- Job: keep water out under the forward lid of a small survey boat, 200 boats a year.
- Below it is a flat deck. Above it is the lid's flat rim, 3.2 mm over the deck when latched and 9.4 to 9.9 mm wide.
- Rim outline, from the middle of its aft edge, in mm: corners at (±146, 0), (±140, 118) and (±100, 220), rounded to 26, 200 and 40.
- Inside it a raised coaming starts 15 mm in from the rim's edge at the sides and bow, 27 mm at the aft edge.
- Two latches turned by fingers close the lid, so the whole seal should push back with little more than 100 N.
- Rain, spray, brief immersion; opened daily.

A light closing force over nearly a metre of seal calls for very soft closed-cell sponge, about 12 kPa at a third squeezed. At 5 mm free thickness the 3.2 mm gap squeezes it by 36%. The force is about 0.9 m x 9 mm x 12 kPa = 97 N, within what the latches should see.

The strip is 10 mm wide and starts 1 mm inside the rim's edge. It thus covers the rest of the rim's flat and still stays 4 mm clear of the coaming at the sides.

A steel-rule die cuts it in one piece, so there is no butt joint at a corner to leak. The corners follow the lid's own radii.

The part in CadQuery (millimetres):

```python
"""Fore gasket. y runs forward from the boat's stern, so the middle of the rim's aft edge lies at (0, 872); z runs up from the deck."""

import math
import cadquery as cq

FORE_RIM = [(146, 872, 26), (140, 990, 200), (100, 1092, 40)]
FORE_GASKET = (10, 5)


def both(half):
    """A whole outline from its starboard corners, stern to bow."""
    return half + [(-x, y, r) for x, y, r in half[::-1] if x]


def directions(corners, k):
    """The unit vectors along the sides into and out of corner k."""
    before, here, after = (cq.Vector(*corners[i % len(corners)][:2]) for i in (k - 1, k, k + 1))
    return (here - before).normalized(), (after - here).normalized()


def inset(corners, by, least=3):
    """The corners with each side moved inward."""
    out = []
    for k, (x, y, r) in enumerate(corners):
        u, v = directions(corners, k)
        p = cq.Vector(x, y) + (v - u) * (by / u.cross(v).z)
        out.append((p.x, p.y, max(r - by, least)))
    return out


def outline(corners):
    """The closed wire with rounded corners."""
    line = cq.Workplane("XY")
    for k, (x, y, r) in enumerate(corners):
        u, v = directions(corners, k)
        p, half_turn = cq.Vector(x, y), u.getAngle(v) / 2
        start = p - u * (r * math.tan(half_turn))
        middle = p + (v - u).normalized() * (r / math.cos(half_turn) - r)
        end = p + v * (r * math.tan(half_turn))
        line = line.lineTo(start.x, start.y) if k else line.moveTo(start.x, start.y)
        line = line.threePointArc((middle.x, middle.y), (end.x, end.y))
    return line.close()


def gasket_edges(rim, wide):
    return inset(both(rim), 1), inset(both(rim), 1 + wide)


def hatch_gasket(rim, wide, thick):
    outer, inner = gasket_edges(rim, wide)
    return outline(outer).extrude(thick).cut(outline(inner).extrude(thick))


result = hatch_gasket(FORE_RIM, *FORE_GASKET)
```
